- Carries an underwater gripper's head and rolls it endlessly at 210°/s. The rod that works the jaws slides through it.
- Distances run back from the head's rear face. The head has a recess 16 across, 3.5 deep, and four M3 holes on a 27 circle.
- Lip seal 20 x 32 x 7 at 7 to 14; thrust bearing 51102 (bore 15) at 15 to 24; bearings 6802 (bore 15) at 35 to 40 and 115 to 120.
- Drive gear, bore 15, at 121.2 to 134, with an M3 set screw at 124.5.
- Rod: 10 across. Its O-ring travels from 12 behind the face to level with it.
- Closing jaws push the head back with up to 1,410 N; opening jaws push it forward. 2 kg hangs 140 ahead.
- Sea water at 12 bar in front, dry behind. The seal is fitted from the rear.
- 20 a year.

Sea water reaches the front, so it is 316, turned, with the bearing and seal tracks ground last. Bare, the seal track would be too soft: 316 has about 200 HB, and a rotary lip asks for 45 HRC, about 420 HB. At 12 bar the lip would wear a groove and let the sea in. So the track has hard chrome of over 60 HRC, 0.05 thick once ground back to 20; the steel under it is turned to 19.9. The chrome is blended out down the ramp behind the track, so the seal slides on over no edge, and the bearing seats are masked.

The closing push and the sea add up: 1,410 + 1.2 × 314 = 1,787 N. A shoulder of 17.5 passes this to the thrust bearing. Its washer is rounded by 0.3 at the bore, which leaves 49.4 mm² and 36 MPa. From there a 20° ramp rises to 20, so the seal slides on from behind without a cut lip. The opening push goes to a circlip groove of 14.3 right behind the rear bearing.

A flange, 34 across and 4 thick, takes the head's screws. Its spigot of 15.95 centres the head and also carries the bore 3 mm past the face, so the rod's O-ring never leaves it. The bore is 10 at the front and 10.5 further back, where nothing seals.

The load bends the shaft at the front bearing with 19.6 × 175 = 3.4 N m, only 13 MPa. A shallow flat under the set screw drives the gear.

The part in build123d (millimetres):

```python
"""Wrist spindle. z runs forward from the flange's rear face; the head's rear face lies at z = 4."""

import math
from build123d import *

CLEAR = {2: 2.4, 2.5: 2.9, 3: 3.4, 4: 4.5, 5: 5.5, 6: 6.6}  # ISO 273 medium
NOSE_Z = (-116, -3)
SPINDLE_D = 15
HEAD_PCD = 27
WRIST_SEAL = (20, 32)  # the track's 20 is measured over 0.05 of hard chrome, on steel of 19.9
GRIP_BEARING_Z = (-20, -11)
SEAL_LEAD, ROD_LEAD = (17.5, 3.5), (11.2, 1.7)  # lead-ins of 20 degrees for the lip seal and the rod's O-ring: diameter, length
WRIST_GEAR_Z = (-130, -124)
ROD_D = 10
RELIEF_D = 10.5
RELIEF_Z = -60
SPINDLE_GROOVE = (14.3, NOSE_Z[0] - 1.2, 1.1)  # DIN 471 for a shaft of 15: diameter, height, width
HEAD = (52, 34)
HEAD_Z = (4, 80)
CUT = Mode.SUBTRACT
UP = (0, 0, 1)
HANGING = (Align.CENTER, Align.CENTER, Align.MAX)


def seat(at, z=UP, x=None):
    """A place on a face; z points out of the material."""
    return Location(Plane(origin=at, z_dir=z, x_dir=x))


def circle_of(n, pcd, z, out=UP, start=0):
    return [Rot(0, 0, start + 360 * k / n) * seat((pcd / 2, 0, z), out) for k in range(n)]


def outline(points, radius=0):
    """A polygon. A third number rounds that corner, or chamfers it if negative."""
    ends = []
    for k, p in enumerate(points):
        r, here = p[2] if len(p) > 2 else radius, Vector(p[:2])
        a, b = ((Vector(q[:2]) - here).normalized() for q in (points[k - 1], points[(k + 1) % len(points)]))
        half = math.radians(a.get_angle(b)) / 2
        back = r / math.tan(half) if r > 0 else -r
        crown = here + (a + b).normalized() * (r / math.sin(half) - r) if r > 0 else None
        ends.append((here + a * back, crown, here + b * back))
    with BuildSketch() as sketch:
        with BuildLine():
            for k, (start, crown, end) in enumerate(ends):
                if (start - ends[k - 1][2]).length > 1e-6:
                    Line(ends[k - 1][2], start)
                if crown is not None:
                    ThreePointArc(start, crown, end)
                elif start != end:
                    Line(start, end)
        make_face()
    return sketch.sketch


def oblong(x0, x1, y0, y1, radius=0):
    return outline([(x0, y0), (x1, y0), (x1, y1), (x0, y1)], radius)


def discs(d, spots=((0, 0),), bore=0):
    with BuildSketch() as sketch, Locations(*spots):
        Circle(d / 2)
        if bore:
            Circle(bore / 2, mode=CUT)
    return sketch.sketch


def slab(sketch, low, high, mode=Mode.ADD, on=Plane.XY):
    """Extrudes a sketch between two heights over a plane."""
    extrude((on.offset(low) * sketch).faces(), high - low, dir=on.z_dir, mode=mode)


def spin(profile, mode=Mode.ADD):
    """Revolves (diameter, z) corners about Z."""
    revolve((Plane.XZ * outline([(p[0] / 2, *p[1:]) for p in profile])).faces(), Axis.Z, mode=mode)


def drill(places, d, depth, mode=CUT):
    with Locations(*places):
        Cylinder(d / 2, depth, align=HANGING, mode=mode)


WHEEL_SCREW_Z, SPINDLE_FLAT = -120.5, 7

shoulder, back, tip = GRIP_BEARING_Z[1], WRIST_GEAR_Z[0], HEAD_Z[0] + 3
with BuildPart() as spindle:
    spin([(RELIEF_D, back), (SPINDLE_D, back, -0.5), (SPINDLE_D, shoulder), (SEAL_LEAD[0], shoulder), (WRIST_SEAL[0], shoulder + SEAL_LEAD[1]), (WRIST_SEAL[0], 0),
          (HEAD[1], 0, -0.3), (HEAD[1], HEAD_Z[0], -0.3), (15.95, HEAD_Z[0]), (15.95, tip, -0.4), (ROD_LEAD[0], tip), (ROD_D, tip - ROD_LEAD[1]), (ROD_D, RELIEF_Z + 0.1), (RELIEF_D, RELIEF_Z)])
    slab(oblong(SPINDLE_FLAT, 10, -5, 5), WHEEL_SCREW_Z - 3, WHEEL_SCREW_Z + 3, CUT)
    slab(discs(SPINDLE_D + 1, bore=SPINDLE_GROOVE[0]), SPINDLE_GROOVE[1], sum(SPINDLE_GROOVE[1:]), CUT)  # its circlip takes the push of opening jaws
    drill(circle_of(4, HEAD_PCD, HEAD_Z[0], start=45), CLEAR[3], HEAD_Z[0])

result = spindle.part
```
